This is the upper surface of a small drone's right wing. It is bonded to a lower skin along the leading and trailing edges, and to spars and ribs inside.

Measured from the nose tip (out to the right / leading edge aft / trailing edge aft / crest height / trailing-edge rise, mm):
- 210 / 196 / 565 / 23 / 0
- 500 / 342 / 585 / 15 / 3
- 1080 / 634 / 796 / 8 / 8

At share s of the chord, the height is crest × 2.82√s(1−s)(1−s/4) plus rise × s³, plus whatever the skin's own edge needs at the back. An elevon takes the space behind 80% of the chord, from 501 to 912 mm out.

Suction reaches about 200 Pa, and the wing lands under a parachute on rough ground. Mass limit 0.18 kg. 60 a year; the shop cannot laminate.

Polycarbonate sheet formed over a tool gives the whole 870 mm in one piece, and it dents where a brittle skin would crack on landing.

The wall is 0.68 mm. Over about 0.19 m² that is 0.19 × 0.68 × 1.2 = 0.155 kg; 1 mm sheet would weigh 0.23 kg and miss the limit. So thin a skin keeps its shape only because spars and ribs are bonded to it.

I run straight lines between the three given stations, so the tool has two ruled panels with one kink. The height grows by one wall thickness towards the trailing edge, so the sheet does not have to be thinned to nothing there.

The router trims the outline and cuts the elevon's bay 0.4 mm ahead of the hinge line, which leaves the elevon room to turn. The skin has no other openings. It is painted white.

The part in FreeCAD (millimetres):

```python
"""Right upper wing skin."""

import math

import FreeCAD as App
import Part
from FreeCAD import Vector

WING_ROWS = [  # x, leading edge y, trailing edge y, height, depth, rise of the trailing edge
    (210, -196, -565, 23, 14, 0), (500, -342, -585, 15, 10, 3), (1080, -634, -796, 8, 7, 8)]  # the rise gives the reflex and washout that trim it
KINK_X = WING_ROWS[1][0]
WING_WALL = 0.68
CHORD_POINTS = 26


def foil(s):
    """Height of the wing section at the share s of its chord; 1 at the crest."""
    return 2.82 * math.sqrt(max(s, 0)) * (1 - s) * (1 - s / 4)


def wing_row(x):
    a, b = WING_ROWS[:2] if abs(x) <= KINK_X else WING_ROWS[1:]
    return [u + (v - u) * (abs(x) - a[0]) / (b[0] - a[0]) for u, v in zip(a[1:], b[1:])]


def parting(x, y):
    lead, trail, *_, rise = wing_row(x)
    return rise * ((lead - y) / (lead - trail)) ** 3


def outer(x, y):
    lead, trail, back, *_ = wing_row(x)
    s = (lead - y) / (lead - trail)
    return back * foil(s) + WING_WALL * s + parting(x, y)


def slopes(x, y, e=0.01):
    return (outer(x, y),
            (outer(x + e, y) - outer(x - e, y)) / (2 * e),
            (outer(x, y + e) - outer(x, y - e)) / (2 * e))


def chord(x, depth=0.0):
    """Points from the leading to the trailing edge, depth under the outer surface."""
    lead, trail = wing_row(x)[:2]
    sweep = (wing_row(x + 0.01)[0] - wing_row(x - 0.01)[0]) / 0.02
    points = [Vector(x, lead - depth * math.hypot(1, sweep), 0)]
    for k in range(1, CHORD_POINTS):
        y = lead + (trail - lead) * (1 - math.cos(math.pi / 2 * k / CHORD_POINTS))
        z, along_x, along_y = slopes(x, y)
        step = depth * math.sqrt(1 + along_x ** 2 + along_y ** 2) / (1 + along_y ** 2)
        points.append(Vector(x, y + step * along_y, z - step))
    z, along_x, _ = slopes(x, trail)
    points.append(Vector(x, trail, max(z - depth * math.hypot(1, along_x), parting(x, trail))))
    return points


def spline(points):
    curve = Part.BSplineCurve()
    curve.interpolate(Points=points, Parameters=[k / CHORD_POINTS for k in range(CHORD_POINTS + 1)])
    return curve.toShape()


def band(a, b):
    """The closed outline between two curves that run the same way."""
    return Part.Wire([spline(a), Part.makeLine(a[-1], b[-1]), spline(b), Part.makeLine(b[0], a[0])])


def wing_skin(stations):
    """One half shell, lofted through its chords."""
    outside = [chord(x) for x in stations]
    inside = [chord(x, WING_WALL) for x in stations]
    loft = Part.makeLoft([band(a, b) for a, b in zip(outside, inside)], True, True)

    # The leading edge is straight, so its glue face is a single plane at z = 0
    rim = [points[0] for points in outside] + [points[0] for points in reversed(inside)]
    nose = Part.Face(Part.makePolygon(rim + rim[:1]))
    shell = Part.makeCompound([f for f in loft.Faces if f.BoundBox.ZMax > 0.1] + [nose])
    shell.sewShape()
    return Part.Solid(shell.Shells[0])


ELEVON_X = (501, 912)
ELEVON_SHARE = 0.8
HINGE_GAP = 0.4


def hinge_y(x, ahead=0):
    lead, trail = wing_row(x)[:2]
    return lead + ELEVON_SHARE * (trail - lead) + ahead


def elevon_cutout():
    edge = [Vector(x, hinge_y(x, HINGE_GAP), -40) for x in ELEVON_X]
    points = [*edge, Vector(edge[1].x, -830, -40), Vector(edge[0].x, -830, -40)]
    return Part.Face(Part.makePolygon(points + points[:1])).extrude(Vector(0, 0, 80))


skin = wing_skin([r[0] for r in WING_ROWS])
result = skin.cut(elevon_cutout())
Part.show(result)
```
